The loader's base needs its visible front. It closes the gap between chassis and deck, and forms a rim that keeps a dropped slide from sliding off. Coordinates run from the swing axis at bench level, y to the rear.

The chassis top is at z = 12; its front edge has radius 322 and its sides lie at x = ±168. The base's shell stands behind the panel, at its foot with the front at radius 308 and the sides at x = ±165. Four fixing blocks stand on the chassis at −117°, −99°, −81° and −63°, 8 mm high, with curved outer faces at radius 319. The panel is glued to these faces, and screws from under the chassis hold the blocks. The deck behind lies at z = 160 to 164 and reaches radius 318. Tall slide racks stand on the deck, lifted in and out by hand; they reach radius 294 and x = −153. In front of them the rim should stand at least 20 mm above the deck, but no higher than 240. It is wiped daily with alcohol, and electronics lie behind it. 80 a year.

It is a curved, visible panel with electronics behind it, in small numbers: PC-ABS V0 sheet, thermoformed to a wall of about 3 mm, with the colour in the sheet. The draw stretches it to some 1.6 times its area, so the sheet starts at 5 mm. The 3 mm wall outside blocks at radius 319 puts the front at 322.

The tool draws it from the front. All sides lean 3° that way and the front edge is rounded by 7 mm. Two cheeks run back to y = −256 and close the corners. The foot ends 0.5 mm above the chassis.

The top edge arches from 187 mm at the sides to 211 in the middle, measured at the cheeks' ends, and about 3.5 less at the very front. That is well above the deck and still low enough to reach over.

The formed top is then routed open to radius 309 and 316 mm wide. What stays is a turned-in rim 13 mm deep, which stiffens the edge and leaves the racks 15 mm in front and 5 at the side.

CAD program (build123d, mm):

```python
"""Fascia."""

import math
from functools import cache
from build123d import *

X, Y, Z = Vector(1, 0, 0), Vector(0, 1, 0), Vector(0, 0, 1)
ADD, CUT, KEEP = Mode.ADD, Mode.SUBTRACT, Mode.INTERSECT
HERE = Location()


def point(place, *at):
    return (place * Pos(*at)).position


def heading(place, way):
    return point(place, *way) - place.position


BASE_RADIUS, BASE_HALF, SHELL_WALL, SHELL_TOP = 322, 168, 3, 160
SHELL_DRAFT = 3
RIM_WIDTH, RIM_CORNER, RIM_CROWN, RIM_EDGE, CHEEK_END, CHEEK_TOP = 13, 187, 211, 7, -256, 12  # the heights hold at the cheeks' ends; the fascia is drawn from the front
CHASSIS_Z = (4, 12)
FACES = {"x": (Plane.YZ, X), "y": (Plane.XZ, Y), "z": (Plane.XY, Z)}


def shape(points):
    """A flat outline through corners (u, v) or (u, v, radius)."""
    with BuildSketch() as sketch:
        with BuildLine():
            Polyline(*[p[:2] for p in points], close=True)
        make_face()
        for u, v, radius in (p for p in points if len(p) == 3 and p[2]):
            fillet(sketch.vertices().sort_by_distance((u, v, 0))[0], radius)
    return sketch.sketch


def corners(us, vs, radius=0):
    return [(us[0], vs[0], radius), (us[1], vs[0], radius), (us[1], vs[1], radius), (us[0], vs[1], radius)]


def slab(outline, span, axis="z", mode=ADD, on=HERE):
    """An outline, or its corners, extruded over a span along an axis."""
    plane, way = FACES[axis]
    face = on * Pos(way * span[0]) * plane.location * (shape(outline) if isinstance(outline, list) else outline)
    extrude(face, span[1] - span[0], dir=heading(on, way), mode=mode)


def block(xs, ys, zs, radius=0, axis="z", mode=ADD, on=HERE):
    """A box over three spans; the edges along the axis are rounded."""
    us, vs, span = {"x": (ys, zs, xs), "y": (xs, zs, ys), "z": (xs, ys, zs)}[axis]
    slab(corners(us, vs, radius), span, axis, mode, on)


def both(size):
    return -size / 2, size / 2


def rod(d, span, at=(0, 0), axis="z", mode=ADD, on=HERE):
    """A cylinder over a span along an axis."""
    with BuildSketch() as sketch:
        with Locations(*(at if isinstance(at, list) else [at])):
            Circle(d / 2)
    slab(sketch.sketch, span, axis, mode, on)


def top_edges(part, axis=Axis.Z):
    return part.faces().sort_by(axis)[-1].outer_wire().edges()


SHELL_FOOT = CHASSIS_Z[1] + 0.5


@cache
def fascia_form(wall, back, low):
    """The fascia's outside, or its inside if a wall is given, from a plane forward. It starts 30 below the height low, and is trimmed later."""
    slope = math.tan(math.radians(SHELL_DRAFT))
    half = BASE_HALF + (CHEEK_END + math.sqrt(BASE_RADIUS ** 2 - BASE_HALF ** 2)) * slope
    with BuildSketch() as view:
        with BuildLine():
            Polyline((-half, RIM_CORNER), (-half, low - 30), (half, low - 30), (half, RIM_CORNER))
            ThreePointArc((half, RIM_CORNER), (0, RIM_CROWN), (-half, RIM_CORNER))
        make_face()
        fillet(view.vertices(), CHEEK_TOP + 2)
        if wall:
            offset(amount=(back - CHEEK_END) * slope - wall)
    with BuildPart() as form:
        extrude(Pos(0, back, 0) * Plane.XZ.location * view.sketch, BASE_RADIUS + back + 1, dir=-Y, taper=SHELL_DRAFT)
        rod(2 * (BASE_RADIUS - wall), (low - 40, 2 * RIM_CROWN), mode=KEEP)
        fillet(top_edges(form, Axis((0, 0, 0), -Y)), RIM_EDGE - wall)
    return form.part


@cache
def fascia_blank():
    with BuildPart() as blank:
        add(fascia_form(0, CHEEK_END, SHELL_FOOT))
        add(fascia_form(SHELL_WALL, CHEEK_END + 1, SHELL_FOOT), mode=CUT)
        block(both(400), both(800), (-50, SHELL_FOOT), mode=CUT)
    return blank.part


@cache
def make_fascia():
    """The curved front. Its top is routed back to a rim that arches over the deck and runs out in two cheeks."""
    with BuildSketch() as opening:
        Circle(BASE_RADIUS - RIM_WIDTH)
        Rectangle(2 * (BASE_HALF - CHEEK_TOP + 2), 800, mode=KEEP)
        fillet(opening.vertices(), 8)
    with BuildPart() as fascia:
        add(fascia_blank())
        slab(opening.sketch, (SHELL_TOP, RIM_CROWN + 1), mode=CUT)
    return fascia.part


result = make_fascia()
```
